Behind the rotating brush of a robot cleaner we need a flexible lip that stops dirt from being thrown past the suction opening, and closes the joint above it.

Datum in mm: x across from the middle, y forward, z up.
- Carrier: an ABS brush cover, z 11 to 13.2, with its opening's edge at y 67.6 and the opening x ±102.6. Nine 1.6 holes run through it at y 65.2, every 24 from x -96 to 96.
- Above the cover, the brush housing's edge sits at z 14.
- Brush: 38 diameter, axis at y 87, z 21.8. It must not rub.
- Floor when cleaning: z 3.
- When the robot parks, two sprung charging contacts at x ±40, taller than the lip's gap, pass under it. They are 12 across and reach up to z 11.6. Each stands in a fixed mound, 18 wide at its top at z 6.8 and 26 wide at z 4.3.

The owner takes the cover off to clean the brush, so the lip must stay on it. 60,000 a year.

The lip has to bend over a contact at every parking and spring back, and must not peel off when the cover is handled. I mould TPE directly onto the ABS cover.

It wraps the cover's edge above and below, and fills the nine holes with studs that tie both sides together. It therefore holds by shape as well as by its bond. The upper layer seals against the brush housing as well. It is 1.0 mm thick in a gap of 0.8 mm: the cover's sprung latches give by 0.2 mm and press it against the housing. A layer of 0.8 mm would only fill the gap, so nothing would press it on, and a cover that sits 0.1 mm low would leave the joint open. The brush still clears the thicker layer by at least 0.7 mm.

The hanging blade is 1.2 mm thick, thinning to 0.9 mm, and 202 mm long. It is drawn to end at z 4.3, 1.3 mm over the floor. The upper layer holds the cover's rear edge 0.2 mm lower, which leaves about 1.1 mm: low enough to turn dirt back, but not dragging. The brush passes about 0.8 mm from its top edge.

Slits 8 mm to each side of x ±40 free a flap over each contact. That flap does most of the bending at parking. It is 14.7 mm wide and the fixed mound is wider, so the lip beside the slits bends too: its end, at z 4.1 with the cover on, has to lift by up to 2.7 mm to pass over the mound.

The model, in CadQuery:

```python
"""Roll lip. Moulded round the cover's rear edge and through its holes; its top is pressed on the edge of the brush housing. Slits let a flap ride over each dock contact."""

import math
import cadquery as cq

WALL = 2.2
FLOOR_WALL = 3
DRAFT = 0.7
BOTTOM = 11
FLOOR = BOTTOM + FLOOR_WALL
ROLL_LENGTH = 210
SOLE_TOP = BOTTOM + WALL
LIP_TOP = FLOOR + 0.2  # drawn free: 0.2 more than the gap under the housing, which the cover's latches take up
LIP_Y, LIP_Z, LIP_T, LIP_STUD_Y, LIP_STUD_D = 67.6, 4.3, 1.2, 65.2, 1.6
LIP_STUDS = range(-96, 97, 24)
PAD_X = 40

half, front, back = ROLL_LENGTH / 2 - 4, LIP_Y + LIP_T, LIP_STUD_Y - 1.2
section = [
    (front, LIP_TOP), (back, LIP_TOP), (back, SOLE_TOP), (LIP_Y, SOLE_TOP),
    (LIP_Y, BOTTOM), (back, BOTTOM), (back, BOTTOM - 0.9), (LIP_Y, BOTTOM - 1.1),
    (LIP_Y + 0.15, LIP_Z), (front - 0.15, LIP_Z), (front, SOLE_TOP),
]

# The ends are upright above the sole and drafted below it
foot = half - SOLE_TOP * math.tan(math.radians(DRAFT))
ends = (
    cq.Workplane("XZ", origin=(0, front + 1, 0))
    .polyline([(-foot, 0), (foot, 0), (half, SOLE_TOP), (half, LIP_TOP), (-half, LIP_TOP), (-half, SOLE_TOP)])
    .close()
    .extrude(front - back + 2)
)

studs = (
    cq.Workplane("XY", origin=(0, 0, BOTTOM - 0.5))
    .pushPoints([(x, LIP_STUD_Y) for x in LIP_STUDS])
    .circle(LIP_STUD_D / 2)
    .extrude(SOLE_TOP - BOTTOM + 1)
)

slits = (
    cq.Workplane("XY", origin=(0, 0, LIP_Z - 1))
    .pushPoints([(side * (PAD_X + t * 8), LIP_Y) for side in (1, -1) for t in (1, -1)])
    .rect(1.3, 6)
    .extrude(BOTTOM - 1.6 - (LIP_Z - 1), taper=1)
)

result = (
    cq.Workplane("YZ")
    .polyline(section)
    .close()
    .extrude(half, both=True)
    .intersect(ends)
    .union(studs)
    .cut(slits)
)
```
